A humanoid robot's forearm hangs on a metal fork that swings about the elbow. This piece is the front half of the fork's skin. 200 a year, used on left and right arms.

Positions are in mm from the shoulder's centre: x across, y back, z up the arm.
- Elbow axis: along x at y −12, z −165.
- The upper link between the cheeks is 68 wide, with a round end of radius 38. It folds forward 115°, and its underside then slopes 25° below level.
- Fork cheeks: x 35 to 41 on both sides. M3 threads at x ±38, z −244, in faces at y −18.
- A 4 mm cable runs up the front of one cheek, at y −33; which cheek depends on the arm.
- The back half meets it at y 0.
- The forearm's skin starts at z −267.5, 104 wide and 106 deep, and turns ±90°.
- Indoor use, knocks from handling; it is seen from close by.

The folding link decides the shape. The slot between the cheeks is 71 wide, which leaves 1.5 mm beside the link. Its floor lies at z −221 and, from y −38 outward, falls at 25°, so the folded link lies parallel to it about 2 mm away.

200 a year doesn't pay for a mould, so I print it in tough resin, then sand and paint it. The wall is 1.6 mm and follows the bevel inside as well.

Each side rises as a blunt cheek to z −135, open toward the link, so it slips over the metal cheek and leaves the cable room in front. The lower rim stops at z −266.5, 1 mm from the turning forearm.

Two 9 mm bosses stand on the fork's faces at y −18. Their M3 heads sit sunk on 2.5 mm floors. The piece is symmetrical about x = 0, so one shape serves both arms and either cable side. Each flank also has two 2.8 mm holes.

The model, in CadQuery:

```python
"""Elbow fork cover."""

import math
import cadquery as cq

ELBOW = -165
FOREARM_SEAM = -267
LIMB_WALL = 1.6
SMALL_HOLE = 2.8  # two in each flank; they are left empty
SEAM = 0.5  # between fixed covers, and to each side of a seam that turns
CRADLE_ROWS = [(FOREARM_SEAM + SEAM, 52, 53, 2.1), (-225, 53, 52, 2.4), (ELBOW, 51, 50, 3), (-130, 48, 50, 3.4)]  # z, half the width, half the depth, and the superellipse's power
CRADLE_SIDE = [(-62, -275), (-47, -190, 80), (-39, -135, 20), (24, -135, 26), (75, -275)]  # the cheeks' outline
CRADLE_SLOT, THROAT_R = 35.5, 14  # half the slot's width, and its corners
THROAT, THROAT_SLOPE = (-38, -221), 25  # (y, z) where the front floor begins to fall outward, and its angle; the folded link lies along it
CLEARANCE = {2: 2.4, 2.5: 2.9, 3: 3.4, 4: 4.5}
ELBOW_CHEEK = 35
CHEEK = 6
ELBOW_PRONG = 18


def sin(degrees):
    return math.sin(math.radians(degrees))


def cos(degrees):
    return math.cos(math.radians(degrees))


def both_sides(*corners):
    """The corners of an outline's right half, and their mirror images."""
    return [*corners, *((-c[0], *c[1:]) for c in reversed(corners))]


def outline(corners):
    """A polygon's face; a corner's third number rounds it."""
    face = cq.Face.makeFromWires(cq.Wire.makePolygon([cq.Vector(*c[:2]) for c in corners], close=True))
    for x, y, r in (c for c in corners if len(c) > 2):
        face = face.fillet2D(r, [min(face.Vertices(), key=lambda v: math.hypot(v.X - x, v.Y - y))])
    return face


def prism(plane, origin, face, way):
    """A face laid on a plane and pushed along a vector, which may be oblique."""
    placed = face.moved(cq.Plane.named(plane, origin).location)
    return cq.Workplane(obj=cq.Solid.extrudeLinear(placed, cq.Vector(*way)))


POST_D, POST_FLOOR = 9, 2.5
CRADLE_POSTS = [(x * (ELBOW_CHEEK + CHEEK / 2), -244) for x in (-1, 1)]


def running(steps):
    """The distance covered before each step, and after the last."""
    run = [0]
    for step in steps:
        run.append(run[-1] + step)
    return run


def step_at(run, s):
    """The number of the step in which the distance s falls."""
    return min(sum(r <= s for r in run), len(run) - 1) - 1


def oval(z, width, depth, power, count=24, first=20):
    """Evenly spaced points round a superellipse of the given half width and half depth."""
    fine = []
    for k in range(721):
        c, s = cos(k / 2 + first), sin(k / 2 + first)
        r = (abs(c) ** power + abs(s) ** power) ** (-1 / power)
        fine.append(cq.Vector(width * r * c, depth * r * s, z))
    run = running((b - a).Length ** 0.6 for a, b in zip(fine, fine[1:]))
    points = []
    for k in range(count):
        s = run[-1] * k / count
        i = step_at(run, s)
        points.append(fine[i] + (fine[i + 1] - fine[i]) * ((s - run[i]) / (run[i + 1] - run[i])))
    return points


def ring_through(points, parts=4):
    """A closed curve in several splines that meet smoothly."""
    p, n = 3 * points, len(points) // parts

    def way(k):
        return ((p[k + 1] - p[k - 1]) * 8 - (p[k + 2] - p[k - 2])) * (1 / 12)

    return cq.Wire.assembleEdges(
        [
            cq.Edge.makeSpline(p[k : k + n + 1], tangents=[way(k), way(k + n)], parameters=list(range(n + 1)), scale=False)
            for k in range(0, len(points), n)
        ]
    )


def evenly(rows, count):
    """Rows at even steps, on curves that pass through the given ones and never overshoot them."""
    steps = [math.hypot(b[0] - a[0], max(abs(v - u) for u, v in zip(a[1:3], b[1:3]))) for a, b in zip(rows, rows[1:])]
    rates = [[(v - u) / h for u, v in zip(a, b)] for a, b, h in zip(rows, rows[1:], steps)]
    slopes = [rates[0], *([2 * p * q / (p + q) if p * q > 0 else 0 for p, q in zip(a, b)] for a, b in zip(rates, rates[1:])), rates[-1]]
    run, out = running(steps), []
    for i in range(count):
        s = i * run[-1] / (count - 1)
        k = step_at(run, s)
        t, h = (s - run[k]) / steps[k], steps[k]
        out.append([(1 + 2 * t) * (1 - t) ** 2 * a + t * (1 - t) ** 2 * h * p + t * t * (3 - 2 * t) * b + t * t * (t - 1) * h * q for a, b, p, q in zip(rows[k], rows[k + 1], slopes[k], slopes[k + 1])])
    return out


def inside(rows, wall):
    """The rows of the room that a wall leaves. At each end it runs 1 past."""
    fine, out = evenly(rows, 500), []
    for row in fine:
        near = [(r, math.sqrt(wall**2 - (r[0] - row[0]) ** 2)) for r in fine if abs(r[0] - row[0]) < wall]
        out.append([row[0], min(r[1] - w for r, w in near), min(r[2] - w for r, w in near), row[3]])
    out = evenly(out, 40)
    out[0][0] -= 1
    out[-1][0] += 1
    return out


def cradle_body(wall=0):
    """The fork below the elbow: a tube whose sides rise as two blunt cheeks."""
    rows = inside(CRADLE_ROWS, wall) if wall else CRADLE_ROWS
    tube = cq.Solid.makeLoft([ring_through(oval(*row)) for row in evenly(rows, 4)])
    side = outline(CRADLE_SIDE)
    if wall:
        side = cq.Face.makeFromWires(side.outerWire().offset2D(-wall)[0])
    return cq.Workplane(obj=tube).intersect(prism("YZ", (-60, 0, 0), side, (120, 0, 0)), clean=False)


def throat_bevel(wall):
    """It falls outward through the fork's front, and leaves a narrow rim."""
    throat = outline(both_sides((CRADLE_SLOT + wall, THROAT[1] - wall / cos(THROAT_SLOPE), THROAT_R + wall), (CRADLE_SLOT + wall, -90)))
    return prism("XZ", (0, THROAT[0], 0), throat, (0, -30 * cos(THROAT_SLOPE), -30 * sin(THROAT_SLOPE)))


def pegs(d, start, end):
    """A cylinder at each screw, from start to end outward of the posts' feet."""
    return cq.Workplane("XZ", origin=(0, -ELBOW_PRONG - start, 0)).pushPoints(CRADLE_POSTS).circle(d / 2).extrude(end - start)


# The skin as a wall, with a boss for each screw and a rim round the throat
room = cradle_body(LIMB_WALL).cut(pegs(POST_D, 0, 110), clean=False).cut(throat_bevel(LIMB_WALL), clean=False)
cover = cradle_body().cut(room, clean=False)

# Sunk screw holes
cover = cover.cut(pegs(CLEARANCE[3], 0, POST_FLOOR), clean=False).cut(pegs(6.4, POST_FLOOR, 120), clean=False)

# The slot between the cheeks
slot = outline(both_sides((CRADLE_SLOT, THROAT[1], THROAT_R), (CRADLE_SLOT, -120)))
cover = cover.cut(prism("XZ", (0, 10, 0), slot, (0, -70, 0)).union(throat_bevel(0)), clean=False)

# Small holes in the flanks
small = cq.Workplane("YZ").pushPoints([(-16, -183), (-16, -227)]).circle(SMALL_HOLE / 2).extrude(60, both=True)
cover = cover.cut(small, clean=False)

# The front half
front = cq.Workplane("XY", origin=(0, -70, -280)).box(140, 70, 160, centered=(True, False, False))
result = cover.intersect(front)
```
